A delivery robot's white sheet-steel body has a slot across its front, through which a laser scanner looks out. This part closes the slot below and behind.

Datum: the line where the slot's floor meets its back, at mid width; forward is negative.
- The body's side walls have their inner faces at ±178.8 mm. The front wall's inner face is at −238.8 mm, with inner corners of 23.8 mm radius. Ahead of the datum both end level with the slot's floor; behind it the side walls rise past the ceiling.
- The slot's ceiling is 55 mm above the floor.
- The scanner rises through the floor, centred at −188 mm: a 60 mm square housing with 5 mm corners, up to 1 mm below floor level, then a 48 mm turret. Its beam runs 23 mm above the floor and sweeps 270 degrees, all but the quarter behind.
- The body is lowered over the scanner, and may sit 2 mm off in any direction.

No load beyond wiping. The joints will be seen. 300 a year.

Floor and back can be one sheet with a single fold, which saves a visible seam at the rear of the slot. I use 1.2 mm DC01: it carries no load, folds cleanly and welds to a steel body. At 300 a year it is laser cut and bent, without tools.

The blank is 357.6 mm wide, so its edges meet the side walls' inner faces. The floor runs forward 238.8 mm, with front corners of 23.8 mm radius that follow the body's. Its top lies level with the walls' edges, so the weld can be ground flush before coating. The back rises 55 mm to the ceiling.

The scanner passes a 65 mm square opening with 5 mm corners, centred 188 mm ahead of the back. That leaves 2.5 mm round the 60 mm housing, more than the 2 mm by which the body may sit off. Nothing else stands on the floor, and the back lies within the quarter that the beam leaves out, which is 376 mm wide there, so the beam stays clear.

CAD program (CadQuery, mm):

```python
"""Slot floor. The slot's floor and back wall; origin where they meet."""

import cadquery as cq

WIDTH = 360
LENGTH = 540
SLOT_LOW = 205
SLOT_HIGH = 260
SLOT_END = -30
SKIN, CORNER_R = 1.2, 25
LIDAR_Y, LIDAR_OPENING = -218, 65

w, nose, r = WIDTH / 2 - SKIN, SKIN - LENGTH / 2 - SLOT_END, CORNER_R - SKIN
height = SLOT_HIGH - SLOT_LOW

# The folded sheet: floor, square bend of inner radius SKIN, back wall
sheet = (
    cq.Workplane("YZ")
    .workplane(offset=-w)
    .moveTo(nose, -SKIN)
    .lineTo(-SKIN, -SKIN)
    .tangentArcPoint((SKIN, SKIN), relative=False)
    .lineTo(SKIN, height)
    .lineTo(0, height)
    .lineTo(0, SKIN)
    .tangentArcPoint((-SKIN, 0), relative=False)
    .lineTo(nose, 0)
    .close()
    .extrude(2 * w)
    .edges("|Z and <Y")
    .fillet(r)
)

lidar_opening = (
    cq.Workplane("XY", origin=(0, LIDAR_Y - SLOT_END, -SKIN))
    .rect(LIDAR_OPENING, LIDAR_OPENING)
    .extrude(SKIN)
    .edges("|Z")
    .fillet(5)
)

result = sheet.cut(lidar_opening)
```
